- Job: one of three identical ornaments, like cartridges in a belt, on the chest strap of a toy robot. It should look like silver metal.
- Datum: the centre of a blind hole in the strap, 1.9 mm across and 2.1 mm deep, running straight back into the chest.
- The strap is ABS. Its face is flat, about 8.5 mm wide, and leans 26 degrees from square to that hole, with its top further back. The hole's centre is 3.5 mm from the strap's outer edge, toward the arm, and 4.9 mm from the inner one.
- The cartridge lies across the strap, its long axis turned 17 degrees from horizontal.
- The next ones sit 4.8 mm away on either side, seen along the hole (5.3 mm along the leaning strap), and a gap must show between them.
- A child may pull at it with 69 N, and it must not come off.
- Indoor use, handled daily.
- 600,000 a year, three to a toy.

The three places lie on one flat face, so one piece serves them all. I mould it in ABS, which can be solvent-cemented to the ABS strap, and spray it silver with the cemented face masked.

The body is a rounded bar about 8.2 mm long and 2.7 wide. Two bands 3.2 mm wide stand 0.4 mm above it, and their rounded edges leave a groove between them. At 4.8 mm pitch that leaves 1.6 mm between neighbours.

The back is cut to the strap's lean, less 0.04 mm for cement. A peg 1.8 mm across and 1.7 long locates it and carries the gate, where the mark is hidden. All of it draws along the peg, so the mould needs no slide.

The outer end hangs 0.6 mm over the strap's edge, which leaves about 20 mm² of cement. A 69 N pull on it is 3.45 MPa; that is to be tested. One round peg doesn't set the angle, so a jig must hold the 17 degrees while the cement sets.

CAD program (build123d, mm):

```python
"""Cartridge."""

import cmath
import math
from functools import cache
from typing import NamedTuple
from build123d import *

DRAFT = 1.0
CORE_DRAFT = 0.7
BOND = 0.04  # cement line under the trim
STRAP_TOP = ((-19, -24.1, 135), (-0.14, -0.9, 0.41))
CARTRIDGES = [(-20.3, 139.6), (-19, 135), (-17.7, 130.4)]
CARTRIDGE_L, CARTRIDGE_D, CARTRIDGE_TILT = 8.2, 3.2, 17
TRIM_PEG_D, TRIM_PEG_L = 1.8, 1.7


def spot(axis, u, v, w):
    """The point (u, v) of an outline that is seen along that axis, at depth w."""
    return Vector({"x": (w, u, v), "y": (u, w, v), "z": (u, v, w)}[axis])


def polar(centre, radius, degrees):
    point = complex(*centre) + cmath.rect(radius, math.radians(degrees))
    return point.real, point.imag


def bearing(a, b):
    return math.degrees(math.atan2(b[1] - a[1], b[0] - a[0]))


def bar(a, b, width, radius=None):
    """An outline round the line from a to b, with round ends unless a corner radius is given."""
    along = cmath.rect(width / 2, math.radians(bearing(a, b)))
    corners = [complex(*a) - along * (1 + 1j), complex(*b) + along * (1 - 1j), complex(*b) + along * (1 + 1j), complex(*a) - along * (1 - 1j)]
    return [(p.real, p.imag, 0.46 * width if radius is None else radius) for p in corners]


def outline(axis, points, w, grow=0.0):
    """The closed wire through the points at depth w, offset outward by grow."""
    corners = [complex(*p[:2]) for p in points]
    sense = math.copysign(1, sum((a.conjugate() * b).imag for a, b in zip(corners, corners[1:] + corners[:1])))
    runs = []
    for k, corner in enumerate(corners):
        come, go = corner - corners[k - 1], corners[(k + 1) % len(corners)] - corner
        come, go = come / abs(come), go / abs(go)
        turn = cmath.phase(go / come)
        corner += -1j * sense * grow * (come + go) / (1 + math.cos(turn))
        run = [corner]
        if len(points[k]) > 2 and points[k][2]:
            radius = max(points[k][2] + grow * sense * math.copysign(1, turn), 0.1)
            reach, inward = radius * math.tan(abs(turn) / 2), (go - come) / abs(go - come)
            run = [corner - come * reach, corner + inward * radius * (1 / math.cos(turn / 2) - 1), corner + go * reach]
        runs.append([spot(axis, p.real, p.imag, w) for p in run])
    edges = []
    for run, following in zip(runs, runs[1:] + runs[:1]):
        if len(run) == 3:
            edges.append(Edge.make_three_point_arc(*run))
        edges.append(Edge.make_line(run[-1], following[0]))
    return Wire(edges)


def capped(wall, crown):
    """A solid with straight sides through the first wires, and a rounded edge through the others."""
    sides, edge = Solid.make_loft(wall, ruled=True), Solid.make_loft([wall[-1], *crown])
    joint = Face(wall[-1]).center()
    faces = [face for solid in (sides, edge) for face in solid.faces().sort_by(lambda f: (f.center() - joint).length)[1:]]
    return Solid(Shell(faces)).fix()


def slab(axis, points, w0, w1, draft=DRAFT, edge=0.0, grow=0.0):
    """The outline raised from w0 to w1. It narrows by the draft (widens, if that is negative), and its far edge is eased."""
    way, lean = math.copysign(1, w1 - w0), math.tan(math.radians(draft)) * abs(w1 - w0)
    if not lean and not edge:
        return Solid.extrude(Face(outline(axis, points, w0, grow)), spot(axis, 0, 0, w1 - w0))
    steps = [(1, 0), (0.3, 0.3), (0, 1)] if edge > 0.45 else [(1, 0), (0, 1)] if edge else [(0, 0)]
    wires = [outline(axis, points, w0, grow), *(outline(axis, points, w1 - way * edge * down, grow - lean - edge * inward) for down, inward in steps)]
    return capped(wires[:2], wires[2:]) if edge > 0.45 else Solid.make_loft(wires, ruled=True)


def turned(axis, centre, section):
    """A solid of revolution about that axis through the centre, from its section (radius, depth)."""
    face = Face(outline("y", section, 0)).rotate(Axis.Z, 40)
    return Solid.revolve(face, 360, Axis.Z).moved(Plane(spot(axis, *centre, 0), z_dir=spot(axis, 0, 0, 1)).location)


def peg(axis, centre, d, w0, w1, draft=CORE_DRAFT, edge=0.0):
    """A round post, d across at w0, that narrows toward w1 and has a rounded tip."""
    tip = d / 2 - math.tan(math.radians(draft)) * abs(w1 - w0)
    return turned(axis, centre, [(0, w0), (d / 2, w0), (tip, w1, edge), (0, w1)])


def behind(face, wall=0.0):
    """All that lies behind a flat face."""
    point, normal = Vector(face[0]), Vector(face[1]).normalized()
    return Solid.extrude(Face.make_rect(80, 80, Plane(point - normal * wall, z_dir=normal)), normal * -20)


class Trim(NamedTuple):
    """A piece whose back follows the torso: its shape reaches into the bed, and the pegs stand in the bed's holes."""
    shape: Part
    bed: Part


def bedded(shape, bed, pegs):
    with BuildPart() as steel:
        add(bed)
        add(pegs, mode=Mode.SUBTRACT)
    return Trim(shape + pegs, steel.part)


def trim_pegs(places):
    return [peg("y", (x, z), TRIM_PEG_D, y - 0.6, y + TRIM_PEG_L, 0, 0.3) for x, z, y in places]


def strap_point(at):
    """Where the strap's face lies over (x, z)."""
    (x, y, z), (nx, ny, nz) = STRAP_TOP
    return Vector(at[0], y - (nx * (at[0] - x) + nz * (at[1] - z)) / ny, at[1])


@cache
def cartridge():
    """The middle one of the three, drawn at its place in the toy: the hole's centre is at (-19, -24.1, 135), the hole runs back along +y, and z is up."""
    middle, face = CARTRIDGES[1], strap_point(CARTRIDGES[1]).Y
    along = lambda s: polar(middle, s, CARTRIDGE_TILT)
    with BuildPart() as shape:
        add(slab("y", bar(along(-CARTRIDGE_L / 2 + 1.3), along(CARTRIDGE_L / 2 - 1.3), CARTRIDGE_D - 0.5), face + 2.5, face - 1.7, 1, 0.9))
        add([slab("y", bar(along(s - 0.01), along(s + 0.01), CARTRIDGE_D, 1.3), face + 2.5, face - 2.1, 1, 1) for s in (-1.2, 1.5)])
    return bedded(shape.part, behind(STRAP_TOP, -BOND), trim_pegs([(*middle, face)]))


form = cartridge()

with BuildPart() as piece:
    add(form.shape)
    add(form.bed, mode=Mode.SUBTRACT)

result = piece.part
```
